Hand tool for pressing meat strips down a mincer's feed neck. Users lean on it with 250 N and will sooner or later put it in upside down; either way it must stop before it touches the auger.

All depths are below the tray floor. The opening in the floor is 48 mm across and stays so for 50 mm. Below that the throat is 51 mm, and the auger's crest passes at 139.5 mm. The floor is flat round the opening and may serve as a stop. The meat shouldn't climb past the tool.

It touches food, is knocked about, and is washed daily. There is no limit on height above the tray. We need 3,000 a year and would rather not pay for a mould.

One solid piece of white food-grade HDPE, turned from 55 mm rod: no seam to hold meat, no mould to pay for, and soft enough not to hurt the tray.

The ram is 47 mm across, 0.5 clear of the opening all round, and fills (47 / 51)² = 85% of the throat. It is 133 mm long, so it stops 6.5 mm above the auger. The stop is a collar, 54 mm across and 14 thick, that lands on the floor round the opening.

The grip is 35 mm at its domed top and narrows to 31 above the collar, so the hand doesn't slip off. It stands 135 mm above the collar: turned over, it goes in that far and still clears the auger by 4.5 mm. An 8 mm flare joins grip and collar, small enough to enter the opening.

The model, in FreeCAD:

```python
"""Pusher. One solid piece without a seam; z = 0 is the underside of the stop collar."""

import math

import FreeCAD as App
import Part
from FreeCAD import Vector

GRIP_D, GRIP_WAIST_D, GRIP_H = 35, 31, 149
STOP_D, STOP_T, STOP_EDGE, FLARE_R = 54, 14, 2, 8  # the collar stops it short of the auger either way up
RAM_D, RAM_L, RAM_EDGE = 47, 133, 2

waist, grip, stop, ram = GRIP_WAIST_D / 2, GRIP_D / 2, STOP_D / 2, RAM_D / 2
s = math.sqrt(0.5)


def line(a, b):
    return Part.makeLine(Vector(a[0], 0, a[1]), Vector(b[0], 0, b[1]))


def arc(a, b, c):
    return Part.Arc(Vector(a[0], 0, a[1]), Vector(b[0], 0, b[1]), Vector(c[0], 0, c[1])).toShape()


# half section as (radius, z), from the top of the grip down to the end of the ram
profile = Part.Wire([
    arc((0, GRIP_H), (grip * s, GRIP_H - grip + grip * s), (grip, GRIP_H - grip)),
    line((grip, GRIP_H - grip), (waist, STOP_T + FLARE_R)),
    arc(
        (waist, STOP_T + FLARE_R),
        (waist + FLARE_R * (1 - s), STOP_T + FLARE_R * (1 - s)),
        (waist + FLARE_R, STOP_T),
    ),
    line((waist + FLARE_R, STOP_T), (stop - STOP_EDGE, STOP_T)),
    arc(
        (stop - STOP_EDGE, STOP_T),
        (stop - STOP_EDGE * (1 - s), STOP_T - STOP_EDGE * (1 - s)),
        (stop, STOP_T - STOP_EDGE),
    ),
    line((stop, STOP_T - STOP_EDGE), (stop, 0)),
    line((stop, 0), (ram, 0)),
    line((ram, 0), (ram, -RAM_L + RAM_EDGE)),
    arc(
        (ram, -RAM_L + RAM_EDGE),
        (ram - RAM_EDGE * (1 - s), -RAM_L + RAM_EDGE * (1 - s)),
        (ram - RAM_EDGE, -RAM_L),
    ),
    line((ram - RAM_EDGE, -RAM_L), (0, -RAM_L)),
    line((0, -RAM_L), (0, GRIP_H)),
])
pusher = Part.Face(profile).revolve(Vector(0, 0, 0), Vector(0, 0, 1), 360)

result = pusher
Part.show(result)
```
